The outer arm of a hand-guided lift is an 88.9 mm square steel tube with a 4.76 mm wall, welded to a flat on the elbow housing 69 mm from the elbow's axis. It carries 1,890 N at 1,700 mm from that axis and bends about 7 mm over its free length. We want that below 3 mm without adding weight near the tip, because a person swings it. The flat can be continued down the housing, which reaches 113 mm below the tube, and at least 90 mm below the tube is free along its whole length. Above it runs the rope, so that side is taken. Please design the added piece; 300 a year, indoors.

Bending grows toward the elbow, so the extra depth belongs there and can stop before the tip. I weld a second tube below the first: S355 box, 88.9 mm wide to match it, 63.5 mm deep, with a 4.76 mm wall.

Welded together, and with their rounded corners counted, the two have I = 6.7 × 10⁶ mm⁴ against 1.8 × 10⁶ for the square tube alone. The bending falls from 7.3 to 2.2 mm, and the stress at the elbow from 77 to about 37 MPa.

It ends 1,142 mm from the elbow's axis. From there outward the single tube carries 1,890 × 0.558 = 1,055 N m, only 26 MPa, so more length would add weight for little gain.

The free end is mitred at 45°, with the longer side against the arm, so the depth tapers off instead of ending in a step. The inner end is square for the housing's flat. Two saw cuts make the piece, which weighs about 11 kg.

The model, in build123d:

```python
"""Stiffener, drawn on its side: x runs outward from the elbow's axis, y up toward the arm from this tube's middle, z across."""

from types import SimpleNamespace as Sizes
from build123d import *

PLATE_16 = 15.88
TUBE_W, TUBE_NARROW, TUBE_WALL = 88.9, 63.5, 4.76  # the square and the oblong tube
PILLAR_TOP = 2170
ARM_Z = 2220
ARM_H = 177.8
ARM_TOP = ARM_Z + ARM_H
SLEW = Sizes(z=PILLAR_TOP, low_bore=85, low_outer=130, bore=80, outer=125, width=29, way=40, pilot=70,  # bearings 32017 and 32016
             flange_d=160, flange_h=22, screw=12, screw_circle=130, seal_d=100, seal_w=12,
             housing_d=209.55, housing_bore=114.3, housing_z=25, housing_h=219, top_seat=37, flat=82,
             nut_z=270, nut_d=110, nut_h=32, cap_circle=175,
             disc_d=368, disc_hole=164, disc_circle=250, brake_r=161)
ELBOW = Sizes(z=ARM_TOP + PLATE_16, low_bore=65, low_outer=100, bore=60, outer=95, width=23, way=30, pilot=50,  # bearings 32013 and 32012
              flange_d=124, flange_h=17, screw=10, screw_circle=100, seal_d=80, seal_w=10,
              housing_d=165.1, housing_bore=88.9, housing_z=20, housing_h=212, top_seat=47, flat=69,
              nut_z=208, nut_d=80, nut_h=16, cap_circle=140,
              disc_d=264, disc_hole=128, disc_circle=148, brake_r=109)
for _pivot in (SLEW, ELBOW):
    _pivot.seal_z = _pivot.flange_h + _pivot.screw + 2  # the housing is recessed over the flange's screws
    _pivot.recess_d = _pivot.screw_circle + 1.5 * _pivot.screw + 5
    _pivot.lower_z = _pivot.seal_z + _pivot.seal_w + 2
    _pivot.top = _pivot.housing_z + _pivot.housing_h
    _pivot.upper_z = _pivot.top - _pivot.top_seat + _pivot.width
    _pivot.thread_z, _pivot.end = _pivot.nut_z - 1, _pivot.nut_z + _pivot.nut_h + 2
STIFFENER_END = 1142


def box_section(width, height, wall, plane=Plane.XY):
    with BuildSketch(plane) as sketch:
        RectangleRounded(width, height, 2 * wall)
        RectangleRounded(width - 2 * wall, height - 2 * wall, wall, mode=Mode.SUBTRACT)
    return sketch.sketch


STIFFENER_MID = STIFFENER_END - TUBE_NARROW / 2

with BuildPart() as tube:
    extrude(box_section(TUBE_NARROW, TUBE_W, TUBE_WALL, Plane.YZ.offset(ELBOW.flat)), STIFFENER_END)
    split(bisect_by=Plane((STIFFENER_MID, 0, 0), z_dir=(1, -1, 0)), keep=Keep.BOTTOM)

result = tube.part
```
